Design the shaft of a direct-drive underwater thruster: 2,700 rpm, 2.8 N m at the peak, 150 N of thrust either way, oil inside and salt water outside. Positions count toward the propeller from the motor-side face of the thrust bearings, two 7000 (bore 10 mm), which fill 0 to 16 mm and are held in front by a DIN 471 circlip. Behind them are a rotor with a 12 mm bore and a 4 x 4 x 20 key (-61 to -20, key centred at -40.5) and a 608 bearing, bore 8 mm (-70 to -63). In front, seal lips for a 10 mm shaft run at 23 and 37 mm. The hub (41 to 67 mm) has an 8.5 mm H7 bore that opens at 15 degrees a side to 9.98 mm at its rear, and is driven by a 3 x 14 pin at 46; washer and M8 nut end at 79. For assembly a 6 mm guide rod screws into the rear end by M4. We build 400 a year.

Salt water reaches the front end, so the shaft is 316, turned from both ends on a centre. 316 is too soft for sealing lips in sand, so the land carries 0.08 mm of hard chrome from 20 mm to the taper, clear of the circlip groove, ground to 9.98 mm; the 10 mm bearings still pass over it. All seats are ground in one clamping after plating, which keeps them on one axis.

A 14 mm collar stops the rotor on one side and the bearings on the other. Ahead thrust goes through the circlip: 150 N on a groove wall 0.19 mm high is about 26 MPa.

The 15 degree taper leads the lips on and seats the hub. The pin's hole lies beyond it, in the 8.47 mm seat, so its edge can't cut a lip. That is the weakest section in torsion: 2,800 N mm / 83 mm³ = 34 MPa, before the hole's stress concentration. At the rear a 60 degree centre serves the grinding and seats the guide rod, with M4 behind it.

CAD program (CadQuery, mm):

```python
"""Shaft. z runs toward the propeller; the brief's datum, the motor-side face of the thrust bearings, lies at z = 3."""

import math
import cadquery as cq

GUIDE_M = 4
GUIDE_PITCH = 0.7
GUIDE_CENTRE_D, GUIDE_TAPPED, GUIDE_DRILLED = 5, 7, 10  # the rod seats in the shaft's 60 degree centre
ROTOR_BORE = 12
ROTOR_Z, ROTOR_L = -58, 41
KEY_W, KEY_L, KEY_Z, KEYWAY_DEPTH = 4, 20, -37.5, 2.5  # DIN 6885 A
THRUST_BEARING, REAR_BEARING = (10, 26, 8), (8, 22, 7)  # bore, outside, width: 7000 and 608
BEARING_Z = 3
REAR_BEARING_Z = -67
BEARING_END_Z = BEARING_Z + 2 * THRUST_BEARING[2]
COLLAR_D, LAND_D = 14, 9.98  # the seal land with its chrome, ground; the bearings pass over it
CIRCLIP_GROOVE_D, CIRCLIP_GROOVE_W = 9.6, 1.1  # DIN 471
TAPER = 15  # degrees a side, from the land down to the hub's seat: it leads the lips on, and the hub bears on it
PIN_D, PIN_L, PIN_Z, HUB_SEAT_END_Z = 3, 14, 49, 65  # the pin's hole lies in the hub's seat, well under the lips
NUT_M = 8
SHAFT_END_Z = 86.5
HUB_Z = 44
HUB_BORE = 8.5


def taper_z(d):
    """Where the shaft's taper has come down to the diameter d."""
    return HUB_Z + (LAND_D - d) / 2 / math.tan(math.radians(TAPER))


def section(profile):
    """The half section of a round piece, to revolve about z."""
    return cq.Workplane("XZ").polyline([(d / 2, z) for d, z in profile]).close()


ROTOR_SEAT_D, JOURNAL_D, REAR_JOURNAL_D = ROTOR_BORE - 0.03, THRUST_BEARING[0] + 0.005, REAR_BEARING[0] + 0.005  # bond line; k5
COLLAR_Z, REAR_SHOULDER_Z = ROTOR_Z + ROTOR_L, REAR_BEARING_Z + REAR_BEARING[2]
SHAFT_REAR = [(REAR_JOURNAL_D - 1, REAR_BEARING_Z), (REAR_JOURNAL_D, REAR_BEARING_Z + 0.5), (REAR_JOURNAL_D, REAR_SHOULDER_Z), (ROTOR_SEAT_D - 1, REAR_SHOULDER_Z), (ROTOR_SEAT_D, REAR_SHOULDER_Z + 0.5),
              (ROTOR_SEAT_D, COLLAR_Z), (COLLAR_D, COLLAR_Z)]
HUB_SEAT_D, LAND_Z = HUB_BORE - 0.03, BEARING_END_Z + CIRCLIP_GROOVE_W
SHAFT_FRONT = [(NUT_M - 1.6, SHAFT_END_Z), (NUT_M, SHAFT_END_Z - 0.8), (NUT_M, HUB_SEAT_END_Z + 1), (HUB_SEAT_D, HUB_SEAT_END_Z), (HUB_SEAT_D, taper_z(HUB_SEAT_D)), (LAND_D, HUB_Z), (LAND_D, LAND_Z),
               (CIRCLIP_GROOVE_D, LAND_Z), (CIRCLIP_GROOVE_D, BEARING_END_Z), (JOURNAL_D, BEARING_END_Z), (JOURNAL_D, BEARING_Z), (COLLAR_D, BEARING_Z)]
CENTRE_DEPTH = GUIDE_CENTRE_D / 2 / math.tan(math.radians(30))


def tapped(m, pitch, z, thread, drilled):
    """A blind tapped hole from z downward, with its drill's point."""
    core = m - pitch
    return [(0, z), (m, z), (m, z - thread), (core, z - thread), (core, z - drilled), (0, z - drilled - 0.3 * core)]


guide_hole = (
    section(tapped(GUIDE_M, GUIDE_PITCH, 0, GUIDE_TAPPED, GUIDE_DRILLED))
    .revolve(360, (0, 0, 0), (0, 1, 0))
    .rotate((0, 0, 0), (1, 0, 0), 180)
    .translate((0, 0, REAR_BEARING_Z))
)
keyway = (
    cq.Workplane("YZ", origin=(ROTOR_BORE / 2 - KEYWAY_DEPTH, 0, KEY_Z))
    .slot2D(KEY_L, KEY_W, 90)
    .extrude(KEY_W)
)
pin_hole = cq.Workplane("YZ", origin=(0, 0, PIN_Z)).circle(PIN_D / 2).extrude(PIN_L / 2, both=True)

shaft = (
    section([(0, REAR_BEARING_Z + CENTRE_DEPTH), (GUIDE_CENTRE_D, REAR_BEARING_Z), *SHAFT_REAR, *SHAFT_FRONT[::-1], (0, SHAFT_END_Z)])
    .revolve(360, (0, 0, 0), (0, 1, 0))
    .cut(guide_hole)
    .cut(keyway)
    .cut(pin_hole)
)

result = shaft
```
